A toy's gear must be driven one way by its winding shaft and overrun it freely, and two of these pawls make the connection. Each swings on a 4.8 mm pin, 22 mm from the shaft's axis, in a gap 3.5 mm wide between two plates. On the shaft is a ratchet, 3 mm thick, with eight teeth: their driving faces are radial, from 10.5 to 14 mm from the axis. One rubber band, 2 mm wide, runs round both pawls and draws them in, so each must give it a place to bear. The worst shaft torque of 320 N mm, shared by two, comes to about 13 N on a pawl. The pawl must stay within 27 mm of the axis, also when a tooth lifts it. 40,000 a year.

The gap of 3.5 mm takes 3 mm MDF with 0.25 mm free on each face, so the pawl is a flat laser-cut piece.

Its nose meets the tooth 45 degrees round from the pin, with a radial end face that lies flat on the tooth. The thrust at mid-tooth then passes 3.3 mm inside the pin, so the load draws the pawl inward instead of throwing it out. The body between nose and pin works as a short strut in compression.

The hole is 5.1 mm, loose enough to swing freely on the pin. An eye of 4.2 mm radius surrounds it and leaves 1.65 mm of wall. The pressure in the hole is 13 / (4.8 x 3) = 0.9 MPa. Past the nose a horn reaches on round the ratchet. The band bears on it far from the pin, so a barely stretched band is enough, and the clicking takes little from the toy's coasting.

The part in CadQuery (millimetres):

```python
"""Pawl. Drawn round the winder's axis, with its nose in a tooth. Its pivot lies outside the line of thrust, so the load draws it in."""

from math import cos, radians, sin
import cadquery as cq

THIN = 3
PLAY = 0.3  # the hole's diameter over the pin's
RATCHET_TEETH, RATCHET_ROOT, RATCHET_TIP = 8, 10.5, 14
CLICK = 360 / RATCHET_TEETH
PAWL_AT, PAWL_BOSS = 22, 4.2
PAWL_BACK = [(15, -14.5, 10), (2.5, -19.5, 1.2), (2.5, -16, 1.2), (7.5, -13.5, 3)]  # its horn carries the band
STUD_D = 4.8


def outline(corners, thickness):
    """A flat plate through corners (x, y), or (x, y, radius) where they are rounded."""
    plate = cq.Workplane("XY").polyline([corner[:2] for corner in corners]).close().extrude(thickness)
    for x, y, radius in (corner for corner in corners if len(corner) == 3):
        plate = plate.edges("|Z").edges(cq.selectors.NearestToPointSelector((x, y, thickness / 2))).fillet(radius)
    return plate


def polar(radius, angle):
    return radius * cos(radians(angle)), radius * sin(radians(angle))


nose = [polar(RATCHET_TIP + 1, -CLICK), polar(RATCHET_ROOT + 0.05, -CLICK)]
pivot = cq.Workplane("XY", origin=(PAWL_AT, 0, 0))

pawl = (
    outline([(PAWL_AT + 3.3, -2.3), *PAWL_BACK, *nose, (PAWL_AT - 3, -1)], THIN)
    .union(pivot.circle(PAWL_BOSS).extrude(THIN))
    .cut(pivot.circle((STUD_D + PLAY) / 2).extrude(THIN))
)

result = pawl
```
